You are designing the top, nose and tail covering of a robot's right side pod. Coordinates: x forward from the robot's middle, z above the floor, y outward from the centreline.

It continues the centre body's outline across a seam, starting at y = 147: (−290, 300), (−418, 448), (−418, 585), (288, 585), (388, 505), (388, 440), (290, 300) in x and z. Below it is open. The flank panel, 2 mm thick, joins at y = 342 on roof, nose and tail; at z = 300 its inner face is at y = 378. It tapers in to the 342 above z = 544, ahead of x = 288 and behind x = −298. Along the seam a 2 mm rib of the same sheet, 35 mm deep under the roof, is welded upright beneath the covering's edge; it rides on two stays at x = −278 and 227.

Fittings: a headlamp with M16 stud on the nose at y = 272, z = 473; a tail lamp lens, 124 × 88 mm with 16 mm corners, let into the roof at (−342, 284) in x and y; a speaker box at (−178, 224) with M4 threads at ±56, ±63, its speaker wired from below. Signs need M4 threads in the roof at (246, 279), (201, 326), (44, 326) and (−77, 326).

Visitors lean on it with 200 N. 20 a year.

Every face of that outline is flat, so a single strip of 2 mm 5052-H32, laser cut and folded five times, makes the whole covering without a tool. At 20 a year a moulded shell could hardly pay for its mould.

The strip runs from y = 147 to 339.8. That leaves the flank's 2 mm and 0.2 mm more. Since the flank comes in at a slant, the gap at the weld's root is 0.3 mm on nose and tail, 0.7 mm on the roof and 0.9 mm on the slope between roof and nose. Under nose and tail the flank stands further out, so the two sloping ends carry on as tapering flaps to its foot and close the corners. At the seam the rib carries a leaning visitor: 200 N midway between its stays, 505 mm apart, bends it with 200 × 505 / 4 = 25,250 N mm. Its 2 × 35² / 6 = 408 mm³ take that at 62 MPa, under the 65 MPa that 5052 keeps even when a weld has softened it, and the roof sheet helps.

The lens opening is 0.6 mm larger than the lens, with the same corners. The headlamp's stud gets a 16.5 mm hole. Inside the speaker box's four 4.5 mm screw holes is an opening of 96 × 80 mm for the wiring. Clinch nuts in 5.4 mm holes give the sign threads, since 2 mm of sheet is too thin for a lasting M4 thread.

The part in OpenSCAD (millimetres):

```openscad
// Right pod skin. Here y runs to the robot's left, so the part, drawn as the left one and mirrored, lies at negative y.

$fn = 96;
eps = 1;

CLEAR_4 = 4.5;
CLINCH_4 = 5.4;  // shank

SHEET = 2;
BODY_Z = 300;
ROOF = 585;
BODY_Y = 380;
ROOF_Y = 342;
TAPER_X = -298;
SILL_X = 290;
TAIL_X = -418;
TAIL_Z = 448;
BROW_X = 288;
NOSE_X = 388;
NOSE_TOP = 505;
NOSE_Z = 440;
PROFILE = [[-SILL_X, BODY_Z], [TAIL_X, TAIL_Z], [TAIL_X, ROOF], [BROW_X, ROOF], [NOSE_X, NOSE_TOP], [NOSE_X, NOSE_Z], [SILL_X, BODY_Z]];
SPINE_Y = 137;
SEAM_W = 10;
POD_Y = SPINE_Y + SEAM_W;
CEILING = ROOF - SHEET;
ROOF_SCREWS = [[246, 279], for (x = [201, 44, -77]) [x, 326]];
NOSE_MID = 473;
LAMP_Y = 272;
TAIL_LAMP_AT = [-342, 284];
TAIL_LENS = [124, 88, 16];
SPEAKER_BOX_AT = [-178, 224];
SPEAKER_BOX_HOLES = four(56, 63);
SPEAKER_OPENING = [96, 80];

roof_edge = ROOF_Y - SHEET - 0.2;
side_edge = BODY_Y - SHEET;
heel_x = TAPER_X + 1;
tail_x = TAIL_X + 1;

// The corners of a rectangle, from its half sizes.
function four(x, y) = [[x, y], [-x, y], [-x, -y], [x, -y]];

// The outward normal of a line's k-th side.
function outward(line, k) =
    let (w = line[k + 1] - line[k]) [-w.y, w.x] / norm(w);

// The i-th point of an open line moved to its right.
function inset(line, by, i) =
    let (p = outward(line, max(i - 1, 0)), q = outward(line, min(i, len(line) - 2)))
    line[i] - by * (p + q) / (1 + p * q);

// One face of the folded sheet, at a depth below the side line.
function folded(line, depth) = [
    inset(line, depth, 0),
    for (i = [1 : len(line) - 2])
        let (
            p = outward(line, i - 1),
            turn = acos(p * outward(line, i)),
            start = atan2(p.y, p.x),
            centre = inset(line, 2 * SHEET, i),
            steps = ceil(turn * $fn / 360)
        )
        for (j = [0 : steps])
            let (a = start - turn * j / steps)
            centre + (2 * SHEET - depth) * [cos(a), sin(a)],
    inset(line, depth, len(line) - 1)
];

function reversed(points) = [for (i = [len(points) - 1 : -1 : 0]) points[i]];

// Body sheet folded along a side line, from y0 to y1.
module folded_band(line, y0, y1) {
    translate([0, y1, 0])
        rotate([90, 0, 0])
            linear_extrude(y1 - y0)
                polygon(concat(folded(line, SHEET), reversed(folded(line, 0))));
}

// A prism square to the slope from foot to tip; its points are [distance up the slope, y].
module slope_prism(foot, tip, points) {
    way = tip - foot;
    translate([foot.x, 0, foot.y])
        rotate([0, -atan2(way.y, way.x), 0])
            linear_extrude(4 * SHEET, center = true)
                polygon(points);
}

module roof_cut() {
    translate([0, 0, CEILING - eps])
        linear_extrude(SHEET + 2 * eps)
            children();
}

module rounded_rectangle(length, width, r) {
    offset(r = r)
        square([length - 2 * r, width - 2 * r], center = true);
}

// The outline of the roof's strip and of the flaps that reach out to the side.
module trim() {
    translate([TAIL_X - eps, POD_Y - eps, BODY_Z - eps])
        cube([NOSE_X - TAIL_X + 2 * eps, roof_edge - POD_Y + eps, ROOF - BODY_Z + 2 * eps]);

    chin_top = 0.99 * norm(PROFILE[5] - PROFILE[6]);
    slope_prism(PROFILE[6], PROFILE[5], [
        [-eps, roof_edge - eps],
        [chin_top, roof_edge - eps],
        [chin_top, roof_edge],
        [0, side_edge - 1],
        [-eps, side_edge - 1]
    ]);

    stretch = norm(PROFILE[1] - PROFILE[0]) / (-SILL_X - TAIL_X);
    tail_top = (-SILL_X - tail_x) * stretch;
    heel = (-SILL_X - heel_x) * stretch;
    slope_prism(PROFILE[0], PROFILE[1], [
        [-eps, roof_edge - eps],
        [tail_top, roof_edge - eps],
        [tail_top, roof_edge],
        [heel, side_edge],
        [-eps, side_edge]
    ]);
}

module left_pod_skin() {
    difference() {
        intersection() {
            folded_band(PROFILE, POD_Y, BODY_Y);
            trim();
        }

        translate([NOSE_X - SHEET - eps, LAMP_Y, NOSE_MID])
            rotate([0, 90, 0])
                cylinder(d = 16.5, h = SHEET + 2 * eps);

        roof_cut() {
            translate(TAIL_LAMP_AT)
                rounded_rectangle(TAIL_LENS[0] + 0.6, TAIL_LENS[1] + 0.6, TAIL_LENS[2]);
            translate(SPEAKER_BOX_AT) {
                for (p = SPEAKER_BOX_HOLES)
                    translate(p) circle(d = CLEAR_4);
                rounded_rectangle(SPEAKER_OPENING[0], SPEAKER_OPENING[1], 10);
            }
            for (p = ROOF_SCREWS)
                translate(p) circle(d = CLINCH_4);
        }
    }
}

mirror([0, 1, 0])
    left_pod_skin();
```
